A limit switch with a roller arm feels for the end of the module row on each side of a cleaning robot, and this part hangs it from the frame. The lever's axis is the datum. The switch has two 4.3 mm holes level with it, 32 and 68 mm inboard. The frame's bar, 20 mm high, offers two M5 threads 65 mm above it, 10 and 26 mm inboard, in the same plane as the switch's front, from which the lever's shaft stands out. Two M5 screws beyond, 50 mm inboard and 25 and 41 mm up, must stay free for a straight key. Switch, arm and roller weigh about 0.3 kg and see 3 g knocks, 9 N, outdoors in spray. The two sides are mirror images; 1,000 pieces are needed a year.

Bar and switch share one plane, so a flat plate does the job. Turned over, it also serves the other side, and one part covers both hands. I laser-cut it from 3 mm 304 and tumble the edges; it needs no bend and no paint.

A foot 64 mm long and 24 mm high carries the switch by two 4.5 mm holes. A leg rises from its outboard end to the bar. The leg's inner edge lies 36 mm inboard of the axis, 14 mm from the line of the two screws beyond, so a key passes. The foot's top at 12 mm stays below them too.

The leg is narrowest at the foot, 22 mm. A 9 N knock square to the plate, 65 mm below the bar's screws, gives 0.59 N m at most, or about 18 MPa there. The top has two 5.5 mm holes.

The part in build123d (millimetres):

```python
"""Switch bracket. Hangs from the frame's bar, outboard of the line of the two screws beyond. The origin is on the lever's axis."""

from build123d import *

HEAVY = 3
CLEAR = {3: 3.4, 4: 4.5, 5: 5.5, 6: 6.6}
RAIL = 20
RAIL_X = 108
RAIL_Z = 210
ANGLE = 40
ANGLE_HOLES = (14, 30)
PIVOT_X = 158
PIVOT_Z = 145
SWITCH_HOLES = 18
SWITCH_PLATE_X, SWITCH_PLATE_H = (80, 122, 144), 24
X = Vector(1, 0, 0)
Y = Vector(0, 1, 0)
SIDES = (-1, 1)


def at(point, z_dir, x_dir=None):
    """A place whose z axis points along z_dir."""
    return Plane(origin=point, x_dir=x_dir, z_dir=z_dir).location


def outline(*corners, on=Plane.XZ):
    """A sketch through corners (u, v); a third number chamfers that corner, or rounds it if it is negative."""
    with BuildSketch() as sketch:
        with BuildLine():
            Polyline(*[corner[:2] for corner in corners], close=True)
        make_face()
        for u, v, size in (corner for corner in corners if len(corner) > 2):
            vertex = sketch.vertices().sort_by_distance((u, v, 0))[0]
            chamfer(vertex, size) if size > 0 else fillet(vertex, -size)
    return on * sketch.sketch


def holes(places, diameter, depth):
    """Holes that reach depth to either side of each place."""
    with Locations(*places):
        Hole(diameter / 2, depth)


def through_wall(*points):
    return [at((x, 0, z), Y, X) for x, z in points]


inner, neck, outer = (x - PIVOT_X for x in SWITCH_PLATE_X)
half, high, root = SWITCH_PLATE_H / 2, RAIL_Z - PIVOT_Z, RAIL_X + RAIL / 2 - PIVOT_X
corners = [(inner, -half), (outer, -half), (outer, half), (root + ANGLE, high - RAIL / 2), (root + ANGLE, high + RAIL / 2), (neck, high + RAIL / 2), (neck, half), (inner, half)]
with BuildPart() as part:
    extrude(outline(*[(x, z, -3) for x, z in corners]), HEAVY / 2, both=True)
    holes(through_wall(*[(root + d, high) for d in ANGLE_HOLES]), CLEAR[5], HEAVY)
    holes(through_wall(*[(RAIL_X - PIVOT_X + side * SWITCH_HOLES, 0) for side in SIDES]), CLEAR[4], HEAVY)

result = part.part
```
